Design the insulation for roof, sides and floor of a vacuum oven's chamber, which runs at up to 200 °C, though its walls may reach 245 °C. The oven may lose about 250 W in all.

Positions are from the chamber's axis, and depths from the front plate's front face. Two steel hoops at depths of 94 and 206 mm carry the insulation; outside they measure 355.3 x 330.3 mm with 52.7 mm corners. At the front a soft ring, and at the back a soft mat whose rear face is at 341 mm, have to be gripped at their rims. Three steel bands will be tightened round the outside.

Four 14 mm legs stand under the floor, 116 mm either side, at depths of 79 and 279 mm. The latch's tapped pad, 40 mm high and centred on the axis' height, reaches to 192 mm left of the axis and to a depth of 10.4 mm.

Free space ends 214 mm to either side, 205 mm above and 188 mm below. The front framing ends at 2.4 mm depth. 2,000 ovens a year, one set each.

A soft wrap suits hoops that grow: 355 mm of stainless steel heated by 175 K gets about 1 mm longer, which felt takes up and a rigid shell would not. I use needled glass fibre without binder, laser-cut flat and laid round once.

At 20 mm thick, and with 0.05 W/mK and 150 K across it, it passes 0.05 x 0.45 x 150 / 0.02 = 170 W, which leaves 80 W for front and back.

It runs from 3 mm depth to 341 mm, so it covers the rims of both the front ring and the back mat, and grips both once it is banded.

The ends meet under the middle of the floor. Each has two 15 mm holes and hooks over two legs, which hold the wrap in place while the bands go on.

The left side would run into the latch's pad by almost 6 mm. A notch 44 mm high, cut back to 12 mm depth, clears it.

The model, in build123d:

```python
"""Blanket. Laid once round the ribs, it gives as they grow with the heat. Its ends meet under the floor, each hooked over two legs."""

from build123d import *

RIGHT = (1, 0, 0)
BACK = (0, 1, 0)
UP = (0, 0, 1)
DOWN = (0, 0, -1)
SIDES = (-1, 1)
GA12 = 2.66
PLATE = 4.76
HEIGHT = 432
DEPTH = 414
JOINT_GAP = 0.2
AXIS_X, AXIS_Z = 360, 235
ROOM_W, ROOM_H, ROOM_D, ROOM_R = 300, 275, 300, 25
WALL = GA12
SKIN_X, SKIN_Z = ROOM_W / 2 + WALL, ROOM_H / 2 + WALL
GASKET_LIP = 2
MOUTH_Y = -GASKET_LIP - PLATE
ROOM_END = MOUTH_Y + ROOM_D
SKIN_END = ROOM_END + WALL
RIB_H = 25
LEG_X = 116
LEG_Y = (79, 279)
LEGS = [(s * LEG_X, y) for s in SIDES for y in LEG_Y]
FELT = 20
FELT_Y = 3
LEG_WAY = 15
KEEPER_NOTCH = (12, 44)
JACKET_X, JACKET_Z, JACKET_END = SKIN_X + RIB_H, SKIN_Z + RIB_H, SKIN_END + RIB_H
LATCH_X = -202
LATCH_Z = 24
KEEPER_DROP = 24
KEEPER_AT = (AXIS_X + LATCH_X, AXIS_Z + LATCH_Z - KEEPER_DROP)


def at(point, way=UP, x_dir=None):
    """The place whose z axis points along way."""
    return Plane(point, x_dir or (BACK if way[0] else RIGHT), way).location


def facing(y):
    """The sketch plane (x, z) at that depth; it looks toward the front."""
    return Plane.XZ.offset(-y)


def span(size, middle=0):
    return middle - size / 2, middle + size / 2


def block(x, y, z, mode=Mode.ADD):
    with Locations((sum(x) / 2, sum(y) / 2, sum(z) / 2)):
        Box(abs(x[1] - x[0]), abs(y[1] - y[0]), abs(z[1] - z[0]), mode=mode)


def drill(points, way, d, depth):
    with Locations(*[at(point, way) for point in points]):
        Cylinder(d / 2, depth, align=(Align.CENTER, Align.CENTER, Align.MIN), mode=Mode.SUBTRACT)


def mouth(offset, y0, y1, inner=None, mode=Mode.ADD):
    """The chamber's opening grown by offset, from y0 to y1; a ring if an inner offset is given."""
    with BuildSketch(facing(y0)) as section:
        RectangleRounded(ROOM_W + 2 * offset, ROOM_H + 2 * offset, ROOM_R + offset)
        if inner is not None:
            RectangleRounded(ROOM_W + 2 * inner, ROOM_H + 2 * inner, ROOM_R + inner, mode=Mode.SUBTRACT)
    extrude(section.sketch, y1 - y0, dir=BACK, mode=mode)


with BuildPart() as blanket:
    mouth(WALL + RIB_H + FELT, FELT_Y, JACKET_END + FELT, inner=WALL + RIB_H)
    block(span(JOINT_GAP), (0, DEPTH), (-HEIGHT / 2, 0), Mode.SUBTRACT)
    drill([(x, y, -JACKET_Z) for x, y in LEGS], DOWN, LEG_WAY, FELT)
    block((-JACKET_X - FELT, -JACKET_X), (0, KEEPER_NOTCH[0]), span(KEEPER_NOTCH[1], KEEPER_AT[1] - AXIS_Z), Mode.SUBTRACT)

result = blanket.part
```
